- One of ten equal beaters, spaced 36° apart round the axis of a push-down whisk. Heights are from the bowl's floor, radii from the axis.
- Both ends are held in blind hub grooves, 2 mm wide at the mouth: one from 25 up to 33 mm, the other from 56 down to 48 mm.
- At each mouth the groove's floor is at radius 7.60 mm and the covering sleeve's inside at 8.45 mm. Both lean in by 0.55° toward the mouth.
- The sleeve covers heights 22.5 to 58.5 mm.
- The head must enter a 90 mm jug mouth, beat from 10 mm above the floor, and clear the floor at a 10° lean. The handle comes down to 126 mm.
- A blocked head puts 30 N mm on each beater.
- Food, dishwasher at 70 °C.
- 3,000,000 a year.

At three million a year, the shape has to come straight off a wire bender. It has three bends in one plane and straight ends, in stainless spring wire.

The wire is flat, 2 × 0.9 mm with 0.3 mm edge radii. Flat ends cannot swing in their grooves as round ones could, and the 0.85 mm space pinches them by 0.05 mm. All bends go across the 0.9 mm side, at centre-line radii of 4.5, 14 and 3 mm from the top down.

The wide 14 mm bend reaches a radius of 40 mm, so the head is 80 mm across and leaves 5 mm a side in the jug. Its lowest point is 7.5 mm above the floor, and it touches only at about 15° of lean. From the top bend the flank slopes out at 28° from the axis. The sole rises 3° toward the hub. The top is at about 72 mm, far below the handle.

The model, in CadQuery:

```python
"""Loop. Its flat ends are clamped between core and sleeve, so it cannot swing."""

from math import cos, radians, sin, tan
import cadquery as cq

SHEET = 0.4  # wall of handle tube, shaft, hub sleeve and lower cap
LOOP_W = 2
LOOP_T = 0.9
LOOP_EDGE = 0.3
HEAD_D, HEAD_Z = 80, 7.5
SHOULDER_R, BELLY_R, FOOT_R = 4.5, 14, 3  # bends of a loop, from the top down
SLANT, RISE = radians(28), radians(3)  # of its flank from the axis, and of its sole from level
SLEEVE_D, SLEEVE_L, SLEEVE_Z = 18, 36, 22.5
SWAGE = 0.55  # degrees by which the sleeve is swaged in toward both ends, onto the core's draft
STAKE_H = 2.5
GROOVE_L = 8  # each wire end lies in a blind groove of the core
SWAGE_SLOPE = tan(radians(SWAGE))
CORE_R, CORE_L, CORE_Z = SLEEVE_D / 2 - SHEET, SLEEVE_L - 2 * STAKE_H, SLEEVE_Z + STAKE_H


def crossing(line, other):
    """Point where two lines meet, each given as a point and a direction."""
    (p, d), (q, e) = line, other
    return p + d * ((q - p).cross(e).z / d.cross(e).z)


def loop_path():
    """Centre line of a loop in the XZ plane: upper leg, flank, sole and lower leg. The legs lie against the sleeve."""
    belly = cq.Vector((HEAD_D - LOOP_T) / 2 - BELLY_R, HEAD_Z + LOOP_T / 2 + BELLY_R)
    flank = (belly + cq.Vector(cos(SLANT), sin(SLANT)) * BELLY_R, cq.Vector(-sin(SLANT), cos(SLANT)))
    sole = (belly + cq.Vector(-sin(RISE), -cos(RISE)) * BELLY_R, cq.Vector(cos(RISE), -sin(RISE)))
    middle = cq.Vector(CORE_R - LOOP_T / 2, CORE_Z + CORE_L / 2)
    upper, lower = ((middle, cq.Vector(-SWAGE_SLOPE, way).normalized()) for way in (1, -1))
    start, end = (p + d * (CORE_L / 2 - GROOVE_L) for p, d in (upper, lower))

    points = [start, crossing(upper, flank), crossing(flank, sole), crossing(sole, lower), end]
    path = cq.Workplane("XZ").moveTo(start.x, start.y)
    for before, corner, after, radius in zip(points, points[1:], points[2:], (SHOULDER_R, BELLY_R, FOOT_R)):
        back, ahead = (before - corner).normalized(), (after - corner).normalized()
        reach = radius / tan(back.getAngle(ahead) / 2)  # from the corner to the ends of its bend
        a, b = corner + back * reach, corner + ahead * reach
        path = path.lineTo(a.x, a.y).tangentArcPoint((b.x, b.y), relative=False)
    return path.lineTo(end.x, end.y).wire().val()


path = loop_path()
section = cq.Sketch().rect(LOOP_W, LOOP_T).vertices().fillet(LOOP_EDGE).reset()
result = (
    cq.Workplane(cq.Plane(path.positionAt(0), (0, 1, 0), path.tangentAt(0)))
    .placeSketch(section)
    .sweep(path)
)
```
